The lower half of a toy drone's plug-in battery holds a soft lithium cell of 20 x 36.5 x 6 mm, which needs 0.9 mm above it for its tape and swelling, and a socket 9 x 5 x 5 mm that faces out through the nose. The socket's two ears, 1 mm thick, spread to 12 mm, 1.2 mm behind the nose face. A lid will be joined permanently on top; it has a tongue 9 mm wide in each end wall, 1.9 mm deep at the nose and 1.4 mm at the tail, and two ears that hold the socket's ears down. The module slides nose first into a bay 23.4 mm wide and 9.2 mm high; its rear 14.5 mm stays outside for the fingers. Measured from the nose, sprung latches reach in to 10.6 mm from the centreline between 2 and 5.1 mm. A 1.6 mm corner wedge fills the bay's lower right edge, seen from behind with the nose ahead, between 20 and 30 mm. A child pulls with up to about 30 N. No mould slides; 100,000 a year.

A permanent joint round a lithium cell should keep its heat local and use no solvent. I choose ABS, which welds ultrasonically, and injection mould the case with its parting at the rim.

It is 23 mm wide and 45 mm long. The 1.1 mm walls leave the cell 0.4 mm a side, and the inside is 6.9 mm deep, which gives the 0.9 mm for tape and swelling. Both latch notches are 1.2 mm deep and run right through from the rim to the underside, so the mould needs no slides; the inner wall steps inward behind them.

The nose wall is open from the rim down for the socket, and two ribs trap the socket's ears against that wall, so the plugging force doesn't reach the cell. A 1.7 mm bevel along one lower edge clears the bay's wedge one way round only. The nose's lower edge is bevelled by 0.5 mm to find the bay. Three small ribs on each side of the tail give fingers a grip.

The model, in CadQuery:

```python
"""Battery case, rim up. The nose points to -y and lies at y = -11; z = 0 is the floor under the standing drone, and the case's underside lies at z = 0.9."""

import math
import cadquery as cq

SHELL = 0.9  # height of the bay's floor
PACK_WALL, PACK_SKIN = 1.1, 1.05  # ABS: the battery module's sides; its floor and lid
DRAFT = 0.6
INSIDE_R = 0.3
PACK_W, PACK_NOSE, PACK_TAIL, PACK_R = 23, -11, 34, 1.6
PACK_TOP = 9.9
PACK_RIM = PACK_TOP - PACK_SKIN  # where case and lid meet, over the floor
PACK_LEAD_IN = 0.5
PACK_KEY = 1.7  # one lower edge is bevelled, so that it enters the bay one way only
NOTCH = (-9, -5.8, 1.2)  # from y, to y, deep
CELL_ROOM_FRONT = NOTCH[1] + PACK_WALL
JACK = (9, 5, 5)  # the socket in its nose
JACK_EAR = 1
PACK_FLOOR = SHELL + PACK_SKIN  # the module lies on the bay's floor
GRIP_RIBS = (28.4, 30, 31.6)


def lean(height, angle=DRAFT):
    """How far a drafted wall moves in over its height."""
    return height * math.tan(math.radians(angle))


def pin(d, wide_at, narrow_at, at=(0, 0), angle=DRAFT):
    """A drafted upright pin, d across at the height wide_at."""
    height = abs(narrow_at - wide_at)
    return cq.Workplane(obj=cq.Solid.makeCone(
        d / 2, d / 2 - lean(height, angle), height,
        cq.Vector(*at, wide_at), cq.Vector(0, 0, narrow_at - wide_at),
    ))


def block(x0, x1, y0, y1, wide_at, narrow_at, r=0.0, angle=DRAFT, end_r=0.0):
    """A drafted upright block with corner radius r, at its full size at the height wide_at; end_r rounds its narrow end."""
    plan = cq.Sketch().rect(x1 - x0, y1 - y0)
    if r:
        plan = plan.vertices().fillet(r).reset()
    plane = cq.Plane(((x0 + x1) / 2, (y0 + y1) / 2, wide_at), (1, 0, 0), (0, 0, narrow_at - wide_at))
    drafted = cq.Workplane(plane).placeSketch(plan).extrude(abs(narrow_at - wide_at), taper=angle)
    if end_r:
        drafted = drafted.faces(">Z" if narrow_at > wide_at else "<Z").edges().fillet(end_r)
    return drafted


def key_wedge(x, z, size, y0, y1):
    """Fills the lower corner (x, z) on the right-hand side, from y0 to y1."""
    return (
        cq.Workplane("XZ", origin=(0, y1, 0))
        .polyline([(x - 0.3, z - 0.3), (x + size + 0.3, z - 0.3), (x - 0.3, z + size + 0.3)])
        .close()
        .extrude(y1 - y0)
    )


inner, ear = PACK_W / 2 - PACK_WALL, PACK_NOSE + PACK_WALL + JACK_EAR + 0.15
room = (
    block(-inner, inner, CELL_ROOM_FRONT, PACK_TAIL - PACK_WALL, PACK_RIM, PACK_FLOOR, 0.6, end_r=INSIDE_R)
    .cut(key_wedge(-inner, PACK_FLOOR, PACK_KEY - 0.7, PACK_NOSE, PACK_TAIL))
    .union(block(NOTCH[2] - inner, inner - NOTCH[2], PACK_NOSE + PACK_WALL, CELL_ROOM_FRONT + 2, PACK_RIM, PACK_FLOOR, 0.6, end_r=INSIDE_R))
)

case = block(-PACK_W / 2, PACK_W / 2, PACK_NOSE, PACK_TAIL, PACK_RIM, SHELL, PACK_R)
# a notch for a latch on each side of its nose, wider towards the underside
deep, spread = NOTCH[2], lean(PACK_RIM - SHELL)
for x in (-PACK_W / 2, PACK_W / 2):
    case = case.cut(block(x - deep - spread, x + deep + spread, NOTCH[0] - spread, NOTCH[1] + spread, SHELL, PACK_RIM))
for side in (1, -1):
    for y in GRIP_RIBS:
        case = case.union(pin(1.2, PACK_RIM, SHELL, (side * (PACK_W / 2 - 0.05), y)))
case = case.cut(key_wedge(-PACK_W / 2 - 1, SHELL, PACK_KEY + 1, PACK_NOSE - 1, PACK_TAIL + 1))
case = case.cut(
    cq.Workplane("XY")
    .box(PACK_W, PACK_LEAD_IN * math.sqrt(2), PACK_LEAD_IN * math.sqrt(2))
    .rotate((0, 0, 0), (1, 0, 0), 45)
    .translate((0, PACK_NOSE, SHELL))
)
case = case.cut(room)
for x in (-JACK[0] / 2 - 1.1, JACK[0] / 2 + 1.1):  # the ears of socket and lid lie between the front wall and two ribs
    case = case.union(block(x - 0.9, x + 0.9, ear, ear + PACK_WALL + 0.1, PACK_FLOOR, PACK_RIM - 0.3))
case = case.cut(block(-JACK[0] / 2 - 0.15, JACK[0] / 2 + 0.15, PACK_NOSE - 1, PACK_NOSE + PACK_WALL + 0.5, PACK_RIM, PACK_FLOOR))
case = case.cut(block(-JACK[0] / 2 - 0.15, JACK[0] / 2 + 0.15, PACK_TAIL - PACK_WALL - 1, PACK_TAIL + 1, PACK_RIM, PACK_RIM - 1.5))

result = case
```
